This is the horizontal beam of a small gantry, and a tool carriage runs along it. Measure y from its centreline and z from its back.

Two 6 mm guide rods lie at y ±17, z 40. The carriage is 105 mm long and needs 520 mm of stroke between 5 mm bumpers. Its roof passes at z 46, and its rollers need the room beyond y ±19 above z 34.5. A toothed belt 20 mm wide runs at z 43 and returns at z 19. The clamps that tie its upper run to the carriage travel along the beam too; they are 22.4 mm wide there and reach down to z 38.3.

Each end housing has two M5 screws at y ±7.5, z 6, reaching 15 mm in. Two supports stand 625 mm apart, centred on the beam. Each brings two 4 mm dowels, 4 mm proud, at ±25 mm along the centreline, and M4 slot screws at y ±16. The buyer's limit switches hang on M3 nuts along the beam's sides.

Carriage and payload weigh 26 N, acting along y. Sag must stay under 0.2 mm. Dry indoor use; 100 a year.

A constant section with a belt inside it calls for an extrusion, in 6063-T6. The return run lies in the hollow and the upper run in a channel 23.6 mm wide.

Each rod's centre lies 1 mm inside the neck's side. The closed lips leave a mouth of 5.7 mm, which a 6 mm rod cannot leave. The seats are extruded open and rolled shut on the rods.

The outer dowels set the length. They lie 337.5 mm from the middle, and 10 mm from there to each end makes 695 mm. That leaves 580 mm of stroke.

At each support one dowel enters a round hole and the other a slot 6 mm long, so a small error in their spacing does not jam them. The floor there is 11 mm thick, enough for holes drilled 8 mm deep.

Two side walls of 2 x 21 mm, with their mid-planes at least 17 mm from the centreline, already hold the sag under carriage and payload to 0.08 mm.

CAD program (CadQuery, mm):

```python
"""Cross rail."""

import cadquery as cq

CROSS_L = 695
SPAN = 625  # between the centres of the two supports
CORE = {3: 2.5, 4: 3.3, 5: 4.2}
LEAD_IN = 0.3  # chamfer at the mouths of the round dowel holes
RAIL_W, RAIL_H, RAIL_EDGE = 45, 45, 1
CHANNEL_W, CHANNEL_Z = 23.6, 37.3  # the belt's upper run lies in it
ROD_D, ROD_Y, ROD_Z = 6, 17, 40
NECK_Y, STEP_Y, STEP_Z, SHOULDER_Z = 18, 19.5, 33, 31
FLUTE_R, FLUTE_DEEP, FLUTE_Z = 10, 2.5, 15  # along each side; it runs out in the housings
FLUTE_Y = RAIL_W / 2 + FLUTE_R - FLUTE_DEEP
SWITCH_SLOT_Z, SWITCH_SLOT, SWITCH_ROOM, SWITCH_LIP, SWITCH_DEEP = 26.5, 3.3, 5.8, 1.5, 4.3  # for ISO 4032 M3 nuts, 5.5 across flats
SLOT_Y, SLOT_W, SLOT_ROOM, SLOT_LIP, SLOT_DEEP, SLOT_BEVEL = 16, 5.2, 8.6, 1.8, 6.3, 1.6  # groove size 5, for M4 slot nuts
PORT_Y, PORT_Z, PORT_DEEP = 7.5, 6, 17  # for the housing screws
HOLLOW = [(10, 11), (12.5, 8.5), (18, 8.5), (18, 19.5), (16, 21.5), (16, 30), (12, 34)]  # half of it; the belt's return run lies in it
DOWEL_HOLE_D, DOWEL_DRILL_D, DOWEL_HOLE, DOWEL_SLOT_L = 4.02, 3.8, 7, 6
ADAPTER_DOWELS = (-25, 25)
CROSS_DOWELS = [[(CROSS_L + s * SPAN) / 2 + y for y in ADAPTER_DOWELS] for s in (-1, 1)]
SIDES = (-1, 1)


def both_halves(half):
    return [*half, *[(-y, z) for y, z in reversed(half)], half[0]]


def both_sides(y, z):
    return [(s * y, z) for s in SIDES]


def rail_section():
    side = RAIL_W / 2
    outline = [(side - RAIL_EDGE, 0), (side, RAIL_EDGE), (side, SHOULDER_Z - RAIL_EDGE), (side - RAIL_EDGE, SHOULDER_Z), (STEP_Y, SHOULDER_Z), (STEP_Y, STEP_Z),
               (NECK_Y, STEP_Z + RAIL_EDGE), (NECK_Y, RAIL_H - RAIL_EDGE / 2), (NECK_Y - RAIL_EDGE / 2, RAIL_H), (CHANNEL_W / 2, RAIL_H), (CHANNEL_W / 2, CHANNEL_Z)]
    slot = [(SLOT_W / 2, 0), (SLOT_W / 2, SLOT_LIP), (SLOT_ROOM / 2, SLOT_LIP), (SLOT_ROOM / 2, SLOT_DEEP - SLOT_BEVEL), (SLOT_ROOM / 2 - SLOT_BEVEL, SLOT_DEEP)]
    return (
        cq.Sketch()
        .polygon(both_halves(outline))
        .polygon(both_halves(HOLLOW), mode="s")
        .push(both_sides(SLOT_Y, 0))
        .polygon(both_halves(slot), mode="s")
        .reset()
        .push(both_sides(FLUTE_Y, FLUTE_Z))
        .circle(FLUTE_R, mode="s")
        .reset()
        .push(both_sides(side, SWITCH_SLOT_Z))
        .rect(2 * SWITCH_DEEP, SWITCH_SLOT, mode="s")
        .reset()
        .push(both_sides(side - (SWITCH_LIP + SWITCH_DEEP) / 2, SWITCH_SLOT_Z))
        .rect(SWITCH_DEEP - SWITCH_LIP, SWITCH_ROOM, mode="s")
        .reset()
        .push(both_sides(ROD_Y, ROD_Z))
        .circle(ROD_D / 2, mode="s")
        .reset()
        .push(both_sides(PORT_Y, PORT_Z))
        .circle(CORE[5] / 2, mode="s")
        .reset()
    )


length = CROSS_L
dowels = CROSS_DOWELS

piece = cq.Workplane("YZ").placeSketch(rail_section()).extrude(length)

for x, depth in ((0, PORT_DEEP), (length, -PORT_DEEP)):
    ports = cq.Workplane("YZ", origin=(x, 0, 0)).pushPoints(both_sides(PORT_Y, PORT_Z)).circle(5 / 2).extrude(depth)
    piece = piece.cut(ports)

dowel_hole = (
    cq.Workplane("XZ")
    .polyline([
        (0, 0),
        (DOWEL_HOLE_D / 2 + LEAD_IN, 0),
        (DOWEL_HOLE_D / 2, LEAD_IN),
        (DOWEL_HOLE_D / 2, DOWEL_HOLE),
        (DOWEL_DRILL_D / 2, DOWEL_HOLE),
        (DOWEL_DRILL_D / 2, DOWEL_HOLE + 1),
        (0, DOWEL_HOLE + 1),
    ])
    .close()
    .revolve(360, (0, 0, 0), (0, 1, 0))
)
dowel_slot = cq.Workplane("XY").slot2D(DOWEL_SLOT_L, DOWEL_HOLE_D).extrude(DOWEL_HOLE)

for round_x, slot_x in dowels:
    piece = piece.cut(dowel_hole.translate((round_x, 0, 0))).cut(dowel_slot.translate((slot_x, 0, 0)))

result = piece
```
